A thumb press must free the slide-out battery of a small quadcopter; otherwise it stays put. Datum: floor under the rotors' centre, nose −y, mm.

- Battery case: inner floor z 11.9, outer face z 11; opening 11.4 × 8.4 centred at y −9.6; front notch 4.6 wide; two 1.5 studs at (±2.3, 3.2), finished with heads 3.0 × 0.45.
- Catch on the aircraft: 6 wide, upright front face at y −17.7, from z 12.2 to 13.2; its rear slopes, and the latch must ride over it and drop in by itself.
- Cell: underside z 13.9, from y −2 rearward.
- Circuit board: underside z 16.4, from y −15.9 to −3.3.
- Stop on the battery's lid, over the latch's front end: underside z 16.2, from y −17.7 to −16.5; it ends the latch's lift.
- The battery pulls rearward with 6 N in a hard landing.
- The thumb presses upward from below, thousands of times.
- Quantity: 200,000 a year.

Thousands of presses call for a plastic that springs back and slides well, so the latch is one acetal moulding: leaf, grip, tongue and barb.

The leaf is 10 mm wide and 1.7 mm thick, just under the cell's 2 mm of room. Tilting 4.5° over the 7 mm or so between stud heads and grip strains it about 0.079 × 0.85 / 7 = 1 % on average and some 1.5 % beside the studs, which acetal bears repeatedly.

The barb reaches down to z 12.25, 0.95 mm below the catch's top. At 16 mm from the middle of the bend, 4.5° lifts it 1.3 mm, so it clears by 0.3 mm. The tongue's top then stands at about z 16.1 at its tip, still under the board's level. A harder press ends at the lid's stop after 1.5 mm, or about 5.4°; that raises the strain by a fifth, to some 1.8 % beside the studs, which acetal still bears. With the latch home, 0.3 mm lies between barb and catch so that it always drops in. Its root is 4 by 1.7 mm, and 6 N shears it at under 1 MPa.

The grip stands 0.8 mm proud of the belly with three ribs for the thumb. Recesses 0.7 mm deep sink the stud heads below the cell.

The part in CadQuery (millimetres):

```python
"""Battery latch."""

import cadquery as cq

THIN_WALL, WALL, THICK_WALL = 0.9, 1.0, 1.2
PLAY = 0.2
CATCH_PLAY = 0.3  # behind the barb, so that it drops in at the worst of its sizes
BELLY = 11
CATCH_Y = -17.7
CATCH_H = 1
CASE_FLOOR = BELLY + THIN_WALL
GRIP_Y, GRIP_L, GRIP_W, GRIP_PROUD, GRIP_RIBS = -9.6, 8, 11, 0.8, 3
LATCH_ROOT = 1
LATCH_END = 9
LATCH_W = 10
LATCH_T = 1.7
TONGUE_W, TONGUE_T, TONGUE_Z = 4, 1.4, BELLY + THICK_WALL + CATCH_H + 0.1
STUD_D = 1.5
STUD_HEAD_D = 3
STUD_SINK = 0.7
LATCH_STUDS = [(x, LATCH_ROOT + 2.2) for x in (-2.3, 2.3)]


def level(z):
    return cq.Workplane("XY", origin=(0, 0, z))


def make_battery_latch():
    """A leaf with the ribbed thumb grip; its barb drops in ahead of the aircraft's catch."""
    floor, face = CASE_FLOOR, BELLY - GRIP_PROUD
    front, sill, top, hook = GRIP_Y - GRIP_L / 2, BELLY + THICK_WALL + 0.05, TONGUE_Z + TONGUE_T, CATCH_Y - CATCH_PLAY

    # Leaf and tongue
    leaf = (
        level(floor)
        .center(0, (GRIP_Y + LATCH_END) / 2)
        .rect(LATCH_W, LATCH_END - GRIP_Y)
        .extrude(LATCH_T)
    )
    barb = [(hook, TONGUE_Z), (hook, sill), (hook - 0.35, sill), (hook - 1.7, TONGUE_Z + 0.2), (hook - 1.7, top)]
    tongue = [(front + 1, floor), (front - 1.8, floor), (front - 2.8, TONGUE_Z), *barb, (front - 2.2, top), (front - 1, floor + LATCH_T), (front + 1, floor + LATCH_T)]
    tongue = cq.Workplane("YZ").polyline(tongue).close().extrude(TONGUE_W / 2, both=True)

    grip = (
        level(face)
        .center(0, GRIP_Y)
        .rect(GRIP_W, GRIP_L)
        .extrude(floor + LATCH_T - face)
        .edges("|Z")
        .fillet(0.8)
        .faces("<Z")
        .chamfer(0.3)
    )
    pocket = (GRIP_W - TONGUE_W) / 2 - WALL
    pockets = (
        level(floor + LATCH_T)
        .pushPoints([(side * (TONGUE_W + pocket) / 2, GRIP_Y) for side in (1, -1)])
        .rect(pocket, GRIP_L - 2 * WALL)
        .extrude(-2.2)
    )
    grooves = (
        level(face)
        .center(0, GRIP_Y)
        .rarray(1, 1.6, 1, GRIP_RIBS + 1)
        .rect(GRIP_W - 2.4, 0.7)
        .extrude(0.4)
    )
    latch = leaf.union(grip).union(tongue).cut(pockets).cut(grooves)
    return (
        latch.copyWorkplane(level(floor + LATCH_T))
        .pushPoints(LATCH_STUDS)
        .cboreHole(STUD_D + 0.1, STUD_HEAD_D + PLAY, STUD_SINK, LATCH_T)
    )


result = make_battery_latch()
```
